We need the door that closes the battery bay in the underside of a floor robot. The opening is 94 mm wide and 81 mm deep. Seen from below with the front up, measure from its rear left corner, across and forward. The front left corner is cut off from (0, 70) to (19.5, 81), and all corners have a 4 mm radius.

The floor around it is 2 mm thick and the door must lie flush with its underside. Behind the rear edge, slots 10.6 mm wide at 22.5 and 71.5 mm across run 3 mm back above the floor, 2.6 mm high. All round the opening, a rim at least 2 mm wide stops the door level with the floor's upper side; the slots also run forward through this rim. Two bosses with pilots for 2.2 mm tapping screws stand at (20, 73.5) and (81, 73.5), their faces level with the floor's upper side.

The 0.2 kg battery rests on the door through a foam pad; allow for jolts of 10 g. The door also carries the rating label, 86 x 54 mm, which mustn't rub on rugs. 60,000 a year.

The door is a flat plate that fills a 2 mm deep opening, so I make it 2 mm thick with a gap of 0.2 mm all round. It is injection-moulded in ABS. A pin gate in the underside keeps the fitting edges clean.

Two tabs, 10 mm wide, reach 2.4 mm past the rear edge into the slots. They go in first with the door tilted, and then two countersunk screws close the front, their heads flush with the underside. So only two screws have to be undone for a new battery.

A 10 g jolt on 0.2 kg is 20 N, or about 5 N for each tab and screw. At a lever of up to 2.6 mm, the tab's 10 x 1.26 mm root sees about 5 MPa, which ABS carries easily.

The label lies in a recess of 86.5 x 55 mm, 0.3 mm deep, below the rubbing face. That leaves 1.7 mm of wall under it.

CAD program (OpenSCAD, mm):

```openscad
// Battery door.
//
// x runs across, as in the brief, and -y runs forward. The opening's rear left
// corner is at (-62.5, -13); the door's underside is at z = 10 and faces down.

$fn = 96;

WALL = 2;
SMALL_CLEAR = 2.4;
SUNK_HEAD = 4.4;
PAN_Z = 10;
FLOOR_Z = PAN_Z + WALL;
DOOR_OUTLINE = [[-62.5, -13], [-62.5, -83], [-43, -94], [31.5, -94], [31.5, -13]];
DOOR_RADIUS = 4;
DOOR_GAP = 0.2;
DOOR_SCREWS = [[-42.5, -86.5], [18.5, -86.5]];
DOOR_TABS = [-40, 9];
DOOR_LABEL = [-58.5, 28, -71, -16];  // x0, x1, y0, y1

edge = DOOR_OUTLINE[0][1];

module rect(x0, x1, y0, y1, r) {
    translate([x0 + r, y0 + r])
        offset(r = r)
            square([x1 - x0 - 2 * r, y1 - y0 - 2 * r]);
}

module prism(z0, z1) {
    translate([0, 0, z0])
        linear_extrude(height = z1 - z0)
            children();
}

// A sketch in y and z, extruded along x.
module along_x(x0, x1) {
    rotate([90, 0, 90])
        prism(x0, x1)
            children();
}

// For an ST2.2 countersunk screw whose head lies at z and which points up.
module countersink(at, z, depth) {
    head = SUNK_HEAD / 2;
    shank = SMALL_CLEAR / 2;
    translate([at[0], at[1], z])
        rotate_extrude()
            polygon([
                [0, -2],
                [head, -2],
                [head, 0.1],
                [shank, 0.1 + head - shank],
                [shank, depth],
                [0, depth]
            ]);
}

module tab() {
    polygon([
        [edge - 2.6, FLOOR_Z - 1],
        [edge - 0.2, FLOOR_Z - 1],
        [edge - 0.2, FLOOR_Z + 0.15],
        [edge + 2.4, FLOOR_Z + 0.15],
        [edge + 2.4, FLOOR_Z + 1.2],
        [edge - 2.6, FLOOR_Z + 1.6]
    ]);
}

module door() {
    difference() {
        union() {
            prism(PAN_Z, FLOOR_Z)
                offset(r = DOOR_RADIUS - DOOR_GAP)
                    offset(delta = -DOOR_RADIUS)
                        polygon(DOOR_OUTLINE);
            for (x = DOOR_TABS)
                along_x(x - 5, x + 5)
                    tab();
        }
        prism(PAN_Z - 1, PAN_Z + 0.3)
            rect(DOOR_LABEL[0], DOOR_LABEL[1], DOOR_LABEL[2], DOOR_LABEL[3], 1.5);
        for (at = DOOR_SCREWS)
            countersink(at, PAN_Z, 3);
    }
}

door();
```
